A small roller under a module's frame stops wind from lifting a cleaning robot. This lever presses it up. Take y along the row from the pivot, x outward from the hanger's face, and z up.

- Hanger: 10 mm thick (x = 0 to 10), with a lug from y = -10 to 10. The lug's +y face is upright from z = -10 to -2, then leans back to y = 7 at z = 10 and stays there above, which leaves room for the lever's swing. An 8 mm shoulder screw, 12 mm under its head, stands out of the face towards -x as the pivot.
- Spring: 12 mm across, 24 mm long as fitted, pressing down with 99 N at x = 5, y = 32. Its upper end bears on the hanger at z = 20.
- Roller: axis at y = -32, its middle at x = -24.5, on a screw with an M6 thread 11 mm long that enters from -x. It needs 99 N upward.
- The frame's underside is at z = 22. The lever swings 5 degrees as the roller gives, and should catch on the hanger if the roller comes free.

Dust and sun; 400 a year.

Spring and roller both push down, at equal distances on either side of the pivot, so the lever is a straight beam. It is sawn 82 mm long from 25 x 16 mm 6061 flat bar, and a step is milled along it. Beside the hanger an 11.8 mm blade remains, with 0.2 mm of play under the pivot screw's head. Past the lug the tail keeps its full 25 mm and reaches under the hanger to the spring.

That sideways reach helps the pivot. The roller pulls 18.4 mm to one side of the blade and the spring 11 mm to the other, so 0.7 N m of tilt remains instead of 1.8.

Bending at the pivot is 99 x 32 = 3.2 N m. Around the 8 mm bore the blade has 440 mm³, so it sees 7 MPa.

A pocket, 13 mm across and 12 mm deep, holds the spring. The step's shoulder stands 0.6 mm off the lug and catches on it when the roller comes free.

The model, in build123d:

```python
"""Under arm. Pivots about X on the hanger's face. Its tail reaches under the hanger, so that spring and roller tilt it opposite ways."""

from build123d import *

SHAFT_D = 8
PIVOT_SHOULDER = 12
ARM_T = 11.8
HANGER = (10, 20)
UNDER_LEVER = 32
UNDER_TAIL = 42
UNDER_BAR = (25, 16)
UNDER_CATCH = 0.6
UNDER_POCKET = (13, 12)
TOP = (Align.CENTER, Align.CENTER, Align.MAX)


def patch(x0, x1, y0, y1, radius=0):
    """A rectangle between its limits."""
    with BuildSketch() as sketch:
        with Locations(((x0 + x1) / 2, (y0 + y1) / 2)):
            Rectangle(abs(x1 - x0), abs(y1 - y0))
        if radius:
            fillet(sketch.vertices(), radius)
    return sketch.sketch


UNDER_HEEL = HANGER[1] / 2 + UNDER_CATCH

with BuildPart() as arm:
    with BuildSketch():
        add(patch(-PIVOT_SHOULDER, ARM_T - PIVOT_SHOULDER, -UNDER_LEVER - UNDER_BAR[1] / 2, UNDER_HEEL))
        add(patch(-PIVOT_SHOULDER, UNDER_BAR[0] - PIVOT_SHOULDER, UNDER_HEEL, UNDER_TAIL))
    extrude(amount=UNDER_BAR[1] / 2, both=True)
    for y, d in ((0, SHAFT_D), (-UNDER_LEVER, 6)):
        with Locations((0, y, 0)):
            Cylinder(d / 2, 2 * UNDER_BAR[0], rotation=(0, 90, 0), mode=Mode.SUBTRACT)
    with Locations((HANGER[0] / 2, UNDER_LEVER, UNDER_BAR[1] / 2)):
        Cylinder(UNDER_POCKET[0] / 2, UNDER_POCKET[1], align=TOP, mode=Mode.SUBTRACT)

result = arm.part
```
